- Fork in a robot's right shoulder: the pitch servo turns it, and a servo cradle rolls inside it.
- Datum: roll axis along y through the origin. The pitch servo lies toward -z; +x is down.
- Pitch horn: 20 mm disc, face at z = -39, centred, four M3 threads on a 14 mm circle.
- Roll horn: the same disc, face at y = -37.5; it arrives from +z.
- Idler hub: flange face at y = 21.5, spigot 9.5 x 2 mm, four M3 threads on a 16 mm circle.
- The cradle rolls 30° inward. A 24 mm wide tongue on it then comes up to x = 16 near z = -42, centred on y = 0.
- Load: 1.08 N m at either horn, and 0.63 N m of bending at the pitch horn.
- Indoors, ten a year.

Two 4 mm cheeks stand 59 mm apart on a 4 mm web, all in one PLA print. It is printed on its side, so the layers run along both cheeks and round into the web, the way the load goes.

The pitch horn sits in a 1 mm recess, which centres it and leaves 3 mm under the screw heads. At 1.08 N m each screw bears 39 N on 3 x 3 mm, 4.3 MPa. The horn holes are drilled to 3.1 mm so that the four share it.

The roll horn has to slide in, so its cheek carries a horseshoe rim, 1.6 mm high and open toward +z, that stops the horn on the axis. The other cheek has a 9.8 mm pilot for the hub.

The web is 38 mm wide, so its edge at x = 19 would meet the cradle's tongue. I cut it back to x = 13 there, which leaves over 3 mm. Windows lighten the cheeks.

The model, in CadQuery:

```python
"""Right yoke."""

import math
import cadquery as cq

M3, M3_CLEAR, M3_HEAD_ROOM = 3, 3.4, 6.2
M3_FITTED = 3.1  # drilled after printing: the horn screws drive a link as cross pins, with 4 MPa on the holes at stall
PILOT_FIT = 0.15
LEAD_IN = 0.6
HORN_D = 20
HORN_PCD = 14
HORN_SEAT_R, HORN_RECESS, SEAT_EDGE = HORN_D / 2 + PILOT_FIT, 1, 0.4
RIM_R, RIM_H, RIM_RUN = 12, 1.6, 3
BASE_HORN_TURN = 45
HUB_T = 5.5
HUB_PCD = 16
HUB_EDGE = 0.3
HUB_SPIGOT_D = 9.5
IDLER_SEAT = 52.5
FORK_PLAY = 1  # between the hub and the cradle's wall that it faces
SPAN = IDLER_SEAT + FORK_PLAY + HUB_T
CHEEK_T, UNDER_HEAD = 4, 3
BRACKET_L = 40  # roll axis to the base of a yoke or cradle
HORN_OUT = BRACKET_L - HORN_RECESS  # roll axis to the pitch horn
ROLL_HORN_Y = -37.5
YOKE_R, YOKE_W, YOKE_WEB, YOKE_RIM, YOKE_HUB_R, YOKE_CUT_BACK = 15, 38, 4, 4.5, 12, 13
RIGHT_CHEEK_L = 38
YOKE_BEVEL_RUN = 2
YOKE_BEND_R, YOKE_EDGE_R, YOKE_WINDOW_R = 4, 1.5, 2
PAD_R = 12


def outline(corners, radius):
    """A side profile with rounded corners, run across the whole yoke."""
    return (
        cq.Workplane("YZ", origin=(-YOKE_W, 0, 0))
        .polyline(corners).close()
        .extrude(2 * YOKE_W)
        .edges("|X").fillet(radius)
    )


def ear(radius, half, drop, skirt):
    """A round end about the origin, its flanks running out to half a width at drop below it, then straight down by skirt."""
    lean = math.acos(radius / math.hypot(half, drop)) - math.atan2(drop, half)
    x, y = radius * math.cos(lean), radius * math.sin(lean)
    return (
        cq.Workplane("XZ", origin=(0, SPAN, 0))
        .moveTo(-x, y)
        .threePointArc((0, radius), (x, y))
        .lineTo(half, -drop)
        .lineTo(half, -drop - skirt)
        .lineTo(-half, -drop - skirt)
        .lineTo(-half, -drop)
        .close()
        .extrude(2 * SPAN)
    )


def horn_holes(face, start, deep):
    """Four fitted holes for a horn that lies under the plane, with room for the heads above it."""
    holes = (
        cq.Workplane(face)
        .polarArray(HORN_PCD / 2, start, 360, 4)
        .circle(M3_FITTED / 2)
        .extrude(deep)
    )
    heads = (
        cq.Workplane(face)
        .workplane(offset=UNDER_HEAD)
        .polarArray(HORN_PCD / 2, start, 360, 4)
        .circle(M3_HEAD_ROOM / 2)
        .extrude(deep - UNDER_HEAD)
    )
    return holes.union(heads)


BASE_HORN = cq.Plane(origin=(0, 0, -HORN_OUT), xDir=(1, 0, 0), normal=(0, 0, 1))
ROLL_HORN = cq.Plane(origin=(0, ROLL_HORN_Y, 0), xDir=(0, 0, -1), normal=(0, -1, 0))
ROLL_HUB = cq.Plane(origin=(0, ROLL_HORN_Y + SPAN, 0), xDir=(0, 0, -1), normal=(0, 1, 0))

cheek_l = RIGHT_CHEEK_L

front, rear = ROLL_HORN_Y, ROLL_HORN_Y + SPAN
bevel, floor = BRACKET_L - cheek_l, YOKE_WEB - BRACKET_L
half, sill = YOKE_W / 2, YOKE_RIM - cheek_l
out_f, out_r, run = front - CHEEK_T, rear + CHEEK_T, YOKE_BEVEL_RUN * bevel
outside = [(out_f, YOKE_W), (out_f, -cheek_l), (out_f + run, -BRACKET_L), (out_r - run, -BRACKET_L), (out_r, -cheek_l), (out_r, YOKE_W)]
inside = [(rear, YOKE_W), (rear, floor + bevel - 1), (rear - run + 2, floor), (front + run - 2, floor), (front, floor + bevel - 1), (front, YOKE_W)]

part = ear(YOKE_R, half, -sill, BRACKET_L)
part = part.edges("|Y").filter(lambda e: abs(e.Center().z - sill) < 0.01).fillet(YOKE_R)
part = part.intersect(outline(outside, YOKE_BEND_R))
part = part.edges("(not (|X or |Y)) or (|Y and <Z)").fillet(YOKE_EDGE_R)
part = part.cut(outline(inside, YOKE_EDGE_R))
part = (
    part.edges("%CIRCLE")
    .filter(lambda e: abs(e.radius() - YOKE_R) < 0.01 and e.Center().z > 0 and front - 0.01 < e.Center().y < rear + 0.01)
    .chamfer(LEAD_IN)
)

window = (
    cq.Workplane("XZ", origin=(0, SPAN, 0))
    .polyline([(YOKE_RIM - half, sill), (half - YOKE_RIM, sill), (YOKE_HUB_R, -8), (-YOKE_HUB_R, -8)])
    .close()
    .extrude(2 * SPAN)
    .cut(cq.Workplane("XZ", origin=(0, SPAN, 0)).circle(YOKE_HUB_R).extrude(2 * SPAN))
)
window = window.edges("|Y").edges("<Z").fillet(YOKE_WINDOW_R)
window = window.edges("|Y").edges(">Z").fillet(1.2)
part = part.cut(window)

# a horseshoe inside the cheek, open upward: the horn slides in between its flared ends and stops on the axis
tip = math.sqrt(RIM_R**2 - RIM_RUN**2)
horn_rim = (
    cq.Workplane("XZ", origin=(0, front, 0))
    .moveTo(tip, RIM_RUN)
    .threePointArc((0, -RIM_R), (-tip, RIM_RUN))
    .lineTo(-HORN_SEAT_R - LEAD_IN, RIM_RUN)
    .lineTo(-HORN_SEAT_R, 0)
    .threePointArc((0, -HORN_SEAT_R), (HORN_SEAT_R, 0))
    .lineTo(HORN_SEAT_R + LEAD_IN, RIM_RUN)
    .close()
    .extrude(-RIM_H)
)
part = part.union(horn_rim)

# the cradle's tongue comes up to this edge of the web
cut_back = (
    cq.Workplane("XY", origin=((YOKE_CUT_BACK + YOKE_W) / 2, 0, -BRACKET_L))
    .rect(YOKE_W - YOKE_CUT_BACK, 2 * (PAD_R + 4))
    .extrude(2 * YOKE_WEB)
    .edges("|Z").fillet(4)
)
part = part.cut(cut_back)

# the pilot and the holes for the horn in the base
part = (
    part.cut(cq.Workplane(BASE_HORN).circle(HORN_SEAT_R).extrude(-HORN_RECESS))
    .cut(cq.Workplane(obj=cq.Solid.makeCone(HORN_SEAT_R + SEAT_EDGE, HORN_SEAT_R, SEAT_EDGE, cq.Vector(0, 0, -BRACKET_L), cq.Vector(0, 0, 1))))
    .cut(horn_holes(BASE_HORN, BASE_HORN_TURN, 2 * YOKE_WEB))
)

# the holes of the fork's two cheeks; both planes point outward
pilot = HUB_SPIGOT_D / 2 + PILOT_FIT
part = (
    part.cut(horn_holes(ROLL_HORN, 0, CHEEK_T))
    .cut(cq.Workplane(ROLL_HORN).circle(M3 / 2).extrude(CHEEK_T))
    .cut(cq.Workplane(ROLL_HUB).circle(pilot).extrude(CHEEK_T))
    .cut(cq.Workplane(obj=cq.Solid.makeCone(pilot + HUB_EDGE, pilot, HUB_EDGE, cq.Vector(0, rear, 0), cq.Vector(0, 1, 0))))
    .cut(cq.Workplane(ROLL_HUB).polarArray(HUB_PCD / 2, 0, 360, 4).circle(M3_CLEAR / 2).extrude(CHEEK_T))
)

result = part
```
